A small servo turns a robot's head through a pair of spur gears, and this is the gear on the servo. Its mate on the neck is aluminium, with 60 teeth of module 1, a 20° pressure angle and an 8 mm face; the axes are 60 mm apart. The servo's round horn is 20 mm across, with a 7 mm pilot that stands 1.5 mm out of its face and four M3 threads on a 14 mm circle. The mate's toothed face starts level with the horn's face. The servo stalls at 2 N m, and the head swings 80° each way, often and close to people's ears. Builders need 24 a year.

Quiet running beside a visitor, without grease, points to acetal against the aluminium gear. At 24 a year a hobbed blank needs no mould.

The centre distance settles the teeth: 2 × 60 / 1 − 60 = 60, a ratio of 1:1, so the servo's own sensor reads the head's angle directly. At stall the teeth carry 2 / 0.030 = 67 N. With a form factor of 0.42 that is 67 / (8 × 1 × 0.42) = 20 MPa, well inside what acetal takes, so the full 8 mm face is enough and no wider rim is needed.

The gear is a plain disc, 62 mm over the tips. Its 7 mm bore sits on the horn's pilot and centres it, and four 3.4 mm holes take the M3 screws. The tooth gaps are cut 0.1 mm wide of nominal, so the plastic can swell a little without binding.

CAD program (CadQuery, mm):

```python
"""Neck pinion."""

import math
import cadquery as cq

SIDES = (1, -1)  # left, right


def polar(radius, degrees):
    return radius * math.cos(math.radians(degrees)), radius * math.sin(math.radians(degrees))


CLEAR = {2.5: 2.7, 3: 3.4, 4: 4.5, 5: 5.5, 6: 6.6}
SMALL_SERVO = dict(long=40.4, wide=20, ears=54.5, ear_t=2.5, pitch=(10, 49.5), up=10, down=26.7, end=10.1, face=16.5, horn=20, pilot=7, pcd=14)
MODULE = 1
TEETH = 60
BACKLASH = 0.1
GEAR_W = 8

TIP_D = MODULE * (TEETH + 2)


def tooth_gaps():
    """The gaps between involute teeth of 20 degrees; a tooth lies on +x."""
    pitch, involute = MODULE * TEETH / 2, lambda a: math.degrees(math.tan(a) - a)
    base = pitch * math.cos(math.radians(20))
    half = math.degrees((math.pi * MODULE / 2 + BACKLASH) / 2 / pitch) - involute(math.radians(20))
    flank = [(r, half + involute(math.acos(base / r))) for r in (pitch - 1.25 * MODULE, pitch, pitch + 1.2 * MODULE)]
    left, right = [[polar(r, side * a) for r, a in flank] for side in SIDES]
    gap = (
        cq.Workplane("XY")
        .moveTo(*left[0])
        .threePointArc(left[1], left[2])
        .lineTo(*right[2])
        .threePointArc(right[1], right[0])
        .close()
        .extrude(GEAR_W)
        .val()
    )
    return (
        cq.Workplane("XY")
        .polarArray(0, 180 / TEETH, 360, TEETH)
        .eachpoint(lambda loc: gap.moved(loc), True)
    )


pinion = (
    cq.Workplane("XY")
    .circle(TIP_D / 2)
    .circle(SMALL_SERVO["pilot"] / 2)
    .polarArray(SMALL_SERVO["pcd"] / 2, 45, 360, 4)
    .circle(CLEAR[3] / 2)
    .extrude(GEAR_W)
    .cut(tooth_gaps())
)

result = pinion
```
